- Closes the cable opening at the back of a robot's base and carries everything that plugs in there.
- Datum: centre of the opening, x right and y up, seen from outside.
- Base: opening 296 × 110 mm in a flat face 352 × 158; M6 threads at x = −161, 0, 161 and y = ±66.
- Motor socket: centre (−82, −36), body 106 × 33, M4 screws at ±65, ±16 from its centre.
- Signal socket: centre (−82, 36), body 79 × 33, M4 screws at ±51.5, ±16.
- Air union M20 at (5, 24); M6 earth screw at (5, −24).
- Battery door: centre (88, 0), 132 × 86, M4 screws at ±59, ±30. A 96 × 62 circuit board on its back must pass through.
- Plugs are pushed and pulled by hand, from outside only. Factory hall.
- 300 a year.

The sockets and the door are screwed on from outside, so they need threads in the panel itself. That sets the thickness: 6 mm of mild steel has room for eight turns of M4 thread and six of M6, so sockets and door need no nuts or inserts. The plate also stays stiff when a heavy plug is pulled.

At 344 × 148 mm it stays inside the base's face all round. All openings are laser-cut in one go: 108 × 35 and 81 × 35 for the sockets, 1 mm clear of their bodies, a 20.5 mm hole for the union, and 104 × 70 for the door, which lets the board through with 4 mm to spare on each side. Six 7 mm holes take the M6 screws.

The threads are drilled and tapped in a jig afterwards. The outer edge is the one that hands meet, so it gets a 0.5 mm chamfer on the outside before the panel is painted. Paint under the earth screw would insulate the earth lead, and a fault could then leave the panel live. So before painting, the twelve M4 threads are plugged, and a 14 mm masking disc on each face covers the M6 thread and the steel round it. The lead's ring terminal, 11 mm wide, then clamps on bare steel. That steel is greased when the lead goes on, so that it doesn't rust.

CAD program (OpenSCAD, mm):

```openscad
// Connector panel.

$fn = 96;
eps = 0.01;

function grid(xs, ys) = [for (x = xs, y = ys) [x, y]];
function both(size) = [-size, size];

// A rectangular bulkhead connector: its place on the panel and the span of its screws.
function screws(socket) = [for (p = grid(both(socket[1] / 2), both(16))) socket[0] + p];
function window(socket) = [socket[1] - 22, 35];

EDGE_BREAK = 0.5;
UNION_THREAD = 20;
PANEL = [344, 148];
PANEL_THICK = 6;
PANEL_RADIUS = 10;
PANEL_TAPS = grid([-161, 0, 161], both(66));
SOCKET_X = -82;
SOCKET_PITCH = 72;
MOTOR_SOCKET = [[SOCKET_X, -SOCKET_PITCH / 2], 130];
SIGNAL_SOCKET = [[SOCKET_X, SOCKET_PITCH / 2], 103];
SOCKETS = [MOTOR_SOCKET, SIGNAL_SOCKET];
AIR_INLET = [5, 24];
EARTH_STUD = [5, -24];
DOOR_AT = 88;
DOOR_WINDOW = [104, 70];
DOOR_SCREWS = grid(both(59), both(30));
WINDOW_RADIUS = 3;

// Threaded holes: diameter, spots
PANEL_SOCKET_TAPS = [4, [for (s = SOCKETS) each screws(s)]];
PANEL_DOOR_TAPS = [4, [for (p = DOOR_SCREWS) [DOOR_AT, 0] + p]];
PANEL_EARTH_TAP = [6, [EARTH_STUD]];
PANEL_THREADS = [PANEL_SOCKET_TAPS, PANEL_DOOR_TAPS, PANEL_EARTH_TAP];  // kept free of paint, as is a 14 mm circle round the earth screw on both faces

module disc(d, spots) {
    for (p = spots)
        translate(p) circle(d = d);
}

module rounded_window(size) {
    offset(r = WINDOW_RADIUS)
        square([size.x - 2 * WINDOW_RADIUS, size.y - 2 * WINDOW_RADIUS], center = true);
}

// The plate, with its upper outer edge chamfered
module panel_plate() {
    hull()
        for (p = grid(both(PANEL.x / 2 - PANEL_RADIUS), both(PANEL.y / 2 - PANEL_RADIUS)))
            translate(p) {
                cylinder(r = PANEL_RADIUS, h = PANEL_THICK - EDGE_BREAK);
                translate([0, 0, PANEL_THICK - EDGE_BREAK])
                    cylinder(r1 = PANEL_RADIUS, r2 = PANEL_RADIUS - EDGE_BREAK, h = EDGE_BREAK);
            }
}

module panel_openings() {
    disc(7, PANEL_TAPS);
    disc(UNION_THREAD + 0.5, [AIR_INLET]);
    for (socket = SOCKETS)
        translate(socket[0]) rounded_window(window(socket));
    translate([DOOR_AT, 0]) rounded_window(DOOR_WINDOW);
    for (holes = PANEL_THREADS)
        disc(holes[0], holes[1]);
}

difference() {
    panel_plate();
    translate([0, 0, -eps])
        linear_extrude(PANEL_THICK + 2 * eps)
            panel_openings();
}
```
